Lid for a hand hole in a robot's forearm, which also carries the bracket that holds the cable harness on the forearm's axis.

From the hole's centre, x forward and y up:

- Hole: 152 x 60 mm with round ends.
- Pad round it: flat, 96 mm high, from x = -99 to 94, narrowing to a rounded nose at the rear. A 1 mm rubber gasket of the same outline lies on it.
- Threads: M5 at (±48, ±39).
- Bracket: 3 mm sheet, fitted to the lid's inner face with two 6.6 mm holes at x = ±14, y = 12. It reaches 102 mm inward to the harness.

The harness may tug the bracket along the forearm with 50 N. Oil mist must stay out. A fitter should be able to take the harness off with the lid in hand. Build rate is 1,000 robots a year.

Bolting the bracket through the lid would put two leak paths and two screw heads on the outside. I press two M6 studs into the sheet from the outer side instead. They fill their 6 mm holes, and the bracket's nuts sit inside, where the fitter reaches them once the lid is off.

A 50 N tug at 102 mm gives 5.1 N m. Over studs 28 mm apart that is 182 N each, little for M6.

The plate is 3 mm steel, thick enough for the studs and stiff enough to press the gasket between four M5 screws. Its outline follows pad and gasket, about 193 x 96 mm with the narrow nose to the rear, so no rubber is left uncovered. The screw holes are 5.5 mm.

It is laser cut, the stud holes are drilled to size, and it is painted. A flat part needs neither bends nor a press tool at this volume.

CAD program (CadQuery, mm):

```python
"""Harness cover. The origin is the hole's centre, on the lid's inner face. x points forward and z outward, but y points down: the stud holes at the brief's y = 12 lie at y = -12 here."""

import cadquery as cq

CLEARANCE = {5: 5.5}
STUD_M = 6  # clinched into a sheet that is too thin to tap
HAND_COVER = [(-112, 0), (-60, -48), (94, -48), (94, 48), (-60, 48)]
COVER_T = 3

result = (
    cq.Workplane("XY")
    .polyline(HAND_COVER)
    .close()
    .extrude(COVER_T)
    .edges("|Z and (not >X)")
    .fillet(28)
    .edges("|Z and >X")
    .fillet(34)
    .faces(">Z")
    .workplane(origin=(0, 0, 0))
    .rarray(2 * 48, 2 * 39, 2, 2)
    .hole(CLEARANCE[5])
    .faces(">Z")
    .workplane(origin=(0, 0, 0))
    .pushPoints([(-14, -12), (14, -12)])
    .hole(STUD_M)
)
```
